The filter door of our extractor is a shallow pan, and it needs an inner skin to carry its seal. The pan is 661 × 511 inside. The seal's plane must lie 32.5 from the inside of the outer skin, level with the pan's edges.

Heights are from the door's outer lower edge, sideways sizes from its middle. Two latches pass through 282 toward the free side, at 82 and 439 up. Each has a nut 27 across flats, tightened from inside with a socket, and a foam ring 54 across that later closes the skin round it. On the hinge side, backing plates 5 thick lie against the pan's edge. An M5 earth stud goes 275 toward the hinges, 362 up. The foam seal is 10 wide, set 8 in from the door's sides, and pushes with 230 N in all. About 50 N of that comes from a bar of the seal that crosses the skin 387 up. Just below this bar an angle 340 long is welded on the skin, which stops the door if a filter clamp was left released. Both skins are welded together before coating.

The seal needs a flat face at a fixed depth, whatever the pan's folds do. The liner therefore sets its own depth. Its top and bottom edges fold 32.5 mm toward the outer skin and end in 12 mm feet that lie on it.

It measures 660 × 510 mm, so it drops into the pan with 0.5 mm of play all round. The hinge side stays unfolded, because a fold there would hit the backing plates. The free side is plain too, which keeps the blank simple. Most of the 230 N is spread round the edge, where the welds to the pan support the skin. The bar's 50 N presses 125 mm below the top edge. Taken as a 1.5 mm steel plate of 660 × 510 that rests on its four edges, the skin gives by about 1 mm there, and the angle beside the bar stiffens it further. The shut door squeezes the seal by 2 mm, from 6 to 4, so the bar still closes, and 1.5 mm DC01 will do.

The latch holes are 42 mm across. A socket for the nut passes, and the foam ring still has 6 mm to sit on. A 5 mm hole takes the pressed-in earth stud. Laser cutting and folding make it, and it is powder coated with the door.

The part in build123d (millimetres):

```python
"""Door liner. The inner skin, which carries the seal. It drops into the pan with play, and its two feet lie on the outer skin and set its depth.
x = 0 is the door's middle, with the hinges toward +x, and z = 0 its outer lower edge. The seal's face is y = -282, with the outer skin toward -y"""

from collections import namedtuple
from math import radians, sin, tan
from build123d import *

SHEET = 1.5
SEAM = 0.2  # between folded edges that are welded
HALF_W = 332
FACE_Y = -316
DOOR_Z, DOOR_H, DOOR_D = 583, 514, 34
LINER_PLAY, LINER_FOOT = 0.5, 12  # all round in the door's pan
STRAP_DOOR_AT = (275, 945)
LATCH_X = -282
LATCH_Z = (665, 1022)
LINER_HOLE = 42
Y = Vector(0, 1, 0)


def aim(point, way):
    """The place at a point whose z runs along way."""
    return Plane(point, z_dir=way).location


def corners(u0, u1, v0, v1):
    """A rectangle whose sides are LOW, RIGHT, HIGH and LEFT, in that order."""
    return [(u0, v0), (u1, v0), (u1, v1), (u0, v1)]


LOW, RIGHT, HIGH, LEFT = range(4)
Leg = namedtuple("Leg", "length turn short", defaults=(90, (None, None)))


def flange(root, legs, spans, t):
    """Folds that follow each other. root has x along the edge, y off the sheet and z through it; a span is the start and end of the bend, of the flat's root and of its tip."""
    solids = []
    for k, (leg, (bend, foot, tip)) in enumerate(zip(legs, spans)):
        hinge = Axis(root.from_local_coords((0, 0, 2 * t if leg.turn > 0 else -t)), root.x_dir * (1 if leg.turn > 0 else -1))
        section = Face(Wire.make_polygon([root.from_local_coords((x, 0, z)) for x, z in corners(*bend, 0, t)]))
        solids.append(Solid.revolve(section, abs(leg.turn), hinge))
        root = Plane(hinge.position + (root.origin - hinge.position).rotate(Axis((0, 0, 0), hinge.direction), abs(leg.turn)), root.x_dir, root.z_dir.rotate(Axis((0, 0, 0), root.x_dir), leg.turn))
        flat = leg.length - 2 * t * (1 if k == len(legs) - 1 else 2)
        outline = [(foot[0], 0), (foot[1], 0), (tip[1], flat), (tip[0], flat)]
        solids.append(Solid.extrude(Face(Wire.make_polygon([root.from_local_coords(p) for p in outline])), root.z_dir * t))
        root = Plane(root.from_local_coords((0, flat)), root.x_dir, root.z_dir)
    return solids


def folded(plane, outline, flanges, t=SHEET):
    """A sheet whose outside lies on plane, in outside sizes, with flanges {side: legs} folded toward the plane's z.
    Flanges that meet close corner to corner for the weld, and their lips are mitred."""
    points, n = [Vector(p) for p in outline], len(outline)
    ways = [(points[(k + 1) % n] - points[k]).normalized() for k in range(n)]
    back = [2 * t * (k in flanges) for k in range(n)]
    turns = [radians(ways[k - 1].get_angle(ways[k])) for k in range(n)]
    web = [points[k] + (ways[k] * back[k - 1] - ways[k - 1] * back[k]) / sin(turns[k]) for k in range(n)]
    with BuildPart() as part:
        with BuildSketch(plane):
            Polygon(*web, align=None)
        extrude(amount=t)
        for side, legs in flanges.items():
            spans = []
            for k, leg in enumerate(legs):
                ends = []
                for corner, neighbour, way, short in ((side, (side - 1) % n, 1, leg.short[0]), ((side + 1) % n, (side + 1) % n, -1, leg.short[1])):
                    end = ((web[corner] if short is None else points[corner]) - web[side]).dot(ways[side]) + way * (short or 0)
                    other, slope = flanges.get(neighbour, []), tan(turns[corner] / 2)
                    if short is None and other and k == 0:
                        ends.append((end + way * SEAM, *[end - way * (t * slope - SEAM / 2)] * 2))
                    elif short is None and other and leg.turn > 0:
                        mitre = (leg.length - 2 * t) * slope * (len(other) > k)
                        ends.append((end + way * SEAM, end + way * SEAM, end + way * (SEAM + mitre)))
                    else:
                        ends.append((end, end, end))
                spans.append(list(zip(*ends)))
            add(flange(Plane(plane.from_local_coords(web[side]), plane.origin - plane.from_local_coords(ways[side]), plane.z_dir), legs, [[(-a, -b) for a, b in span] for span in spans], t))
    return part.part


def drill(points, way, d, depth=4):
    """Holes through the sheet at these points."""
    with Locations(*[aim(p, way) for p in points]):
        Hole(d / 2, depth)


DOOR_INSIDE = Plane.XZ.offset(-FACE_Y - DOOR_D)
LATCH_HOLES = [(LATCH_X, z - DOOR_Z) for z in LATCH_Z]

edge, fold = SHEET + LINER_PLAY, [Leg(DOOR_D - SHEET), Leg(LINER_FOOT, short=(SHEET,) * 2)]
with BuildPart() as part:
    add(folded(DOOR_INSIDE, corners(edge - HALF_W, HALF_W - edge, edge, DOOR_H - edge), {LOW: fold, HIGH: fold}))
    drill([(x, FACE_Y + DOOR_D, z) for x, z in LATCH_HOLES], Y, LINER_HOLE)
    drill([(STRAP_DOOR_AT[0], FACE_Y + DOOR_D, STRAP_DOOR_AT[1] - DOOR_Z)], Y, 5)

result = part.part
```
